An attendant lifts a round ABS drip tray out of a litter robot once the liner is gone. The tray needs something to hold, and the same feature has to stop the liner from being put in turned.

- It stands in the middle of the tray's flat floor, lengthwise from the robot's left to its right. The floor is free for 240 mm that way and 80 mm across, and may not be pierced.
- The liner comes down over it. The liner's underside has a round-ended recess 180 × 42 mm at the floor and 32 mm deep, whose sides lean in by 12°.
- It should hold the liner's direction within about 5°.
- Room for the fingers of one hand.
- Lifting load: 20 N, tray and spilt liquid together.
- Wet, sticky, rinsed often. Quantity: 200 a year.

The recess sets the envelope and the hand sets the inside. I make a plain bridge: 120 long, 20 wide and 27 high, 5 thick throughout, with an opening of 110 × 22 for the fingers. It stays 5 below the recess's roof. At the bridge's top the recess is still about 30 wide, so each side has 5 of play. Over a half-length of 60 that lets the liner turn about 5°.

The floor can't take screws, so two feet reach out 14 beyond the uprights and are bonded. ABS suits this, because solvent cement joins it to the ABS tray. Each foot has about 13 × 20 mm of flat contact.

It is printed lying on its side. The strands then follow the bridge, and lifting doesn't pull the layers apart. In the middle, 20 N over 115 gives 575 N mm on 83 mm³, or 7 MPa. At this number a mould would not pay for so simple a piece.

The part in build123d (millimetres):

```python
"""Tray handle. A bridge on the tray's floor, which the liner's keyway straddles; the tray lifts out by it."""

import math
from build123d import *

HANDLE_L, HANDLE_W, HANDLE_H, HANDLE_T, HANDLE_FOOT = 120, 20, 27, 5, 14


def rounded_line(points):
    """Inside BuildLine: straight lines through (u, v) or (u, v, radius), with arcs at the corners that have a radius."""
    here = Vector(points[0][:2])
    for before, corner, after in zip(points, points[1:], points[2:]):
        at = Vector(corner[:2])
        if len(corner) == 2:
            Line(here, at)
            here = at
            continue
        way_in, way_out = (at - Vector(before[:2])).normalized(), (Vector(after[:2]) - at).normalized()
        leg = corner[2] * math.tan(math.radians(way_in.get_angle(way_out)) / 2)
        Line(here, at - way_in * leg)
        here = at + way_out * leg
        TangentArc(at - way_in * leg, here, tangent=way_in)
    Line(here, points[-1][:2])


def outline(points):
    """A closed face with corners as for rounded_line."""
    with BuildSketch() as face:
        with BuildLine():
            rounded_line([*points, points[0]])
        make_face()
    return face.sketch


def bent_strip(points, thickness, radius):
    """The section of a bent sheet: its outline lies thickness to the left of the line through points."""
    ways = [(Vector(b) - Vector(a)).normalized() for a, b in zip(points, points[1:])]
    lefts = [Vector(-w.Y, w.X) for w in ways]
    near, far = [tuple(points[0])], [tuple(Vector(points[0]) + lefts[0] * thickness)[:2]]
    for at, a, b, m, n in zip(points[1:], ways, ways[1:], lefts, lefts[1:]):
        left_turn = a.cross(b).Z > 0
        near.append((*at, radius + thickness * left_turn))
        far.append((*tuple(Vector(at) + (m + n) * (thickness / (1 + m.dot(n))))[:2], radius + thickness * (not left_turn)))
    return outline([*near, tuple(points[-1]), tuple(Vector(points[-1]) + lefts[-1] * thickness)[:2], *far[::-1]])


x, top = HANDLE_L / 2 - HANDLE_T, HANDLE_H - HANDLE_T
toe = HANDLE_L / 2 + HANDLE_FOOT
section = bent_strip([(-toe, 0), (-x, 0), (-x, top), (x, top), (x, 0), (toe, 0)], HANDLE_T, 1)
with BuildPart() as part:
    extrude(Plane.XZ * section, HANDLE_W / 2, both=True)

result = part.part
```
